Two small jointed linkages make a helicopter's swashplate turn with the rotor head while leaving it free to rise and tilt. Design the upper lever of such a linkage, 400 a year. One end pivots on the head, 16.5 mm from the mast's axis; the other carries the lower link, 32 mm from that axis, and moves up and down by about 10 mm each way. Behind the first pivot stands the head's flat side, 12 mm from the mast's axis. Both pivots are flanged brass bushes, 4.96 mm in diameter, with 4.4 mm between the flange and the face that the bush is screwed to, and their axes are parallel. The drive force, about 5 N, acts along those axes, at a ball on the link 31 mm below its pivot. Everything turns at 1,300 rpm in dust and spray mist.

The two pivots fix the distance between holes: 32 − 16.5 = 15.5 mm. At 10 mm of travel the lever swings about 40°, so it still has room before it stands upright.

The lever is 4 mm thick, leaving 0.4 mm of end play on the bushes; that lets it turn freely without flapping. Both holes are reamed to 5 mm. With 8 mm of width, 1.5 mm of metal remains on each side of a bush.

The drive force bends the lever across its thickness. At the root hole, 5 × 15.5 / 8 mm³ = 10 MPa. Acting 31 mm lower, it also twists the lever, by 5 × 31 = 155 N mm. The strips on either side of the hole, 6.5 mm apart, take this as 24 N each, in opposite directions; over the hole's radius that adds 24 × 2.5 / 4 mm³ = 15 MPa. With the lever level, the sum is 25 MPa. Swung 40° down, the lever has the ball 38 mm along it and 21 mm to its side, and the same two sums give 5 × 38 / 8 = 24 MPa and 5 × 21 / 6.5 × 2.5 / 4 = 10 MPa. Their total, 34 MPa, is about an eighth of the yield strength of 6061-T6, so this aluminium is ample and keeps the spinning mass small. The round inner end swings past the head's side with 16.5 − 12 − 4 = 0.5 mm to spare; square corners would strike it. The flat outline is milled from bar, both holes in the same clamping, and anodised.

The part in CadQuery (millimetres):

```python
"""Driver arm. The origin is at the head's pivot, on one face of the lever; x runs out to the link's pivot, z along the pivots."""

import cadquery as cq

PITCH_R = 32
DRIVER_X = 16.5
LEVER_T = 4
BUSH_D = 5

length = PITCH_R - DRIVER_X

lever = (
    cq.Workplane("XY")
    .center(length / 2, 0)
    .slot2D(length + 8, 8)
    .extrude(LEVER_T)
)
bushes = (
    cq.Workplane("XY")
    .pushPoints([(0, 0), (length, 0)])
    .circle(BUSH_D / 2)
    .extrude(LEVER_T)
)

result = lever.cut(bushes)
```
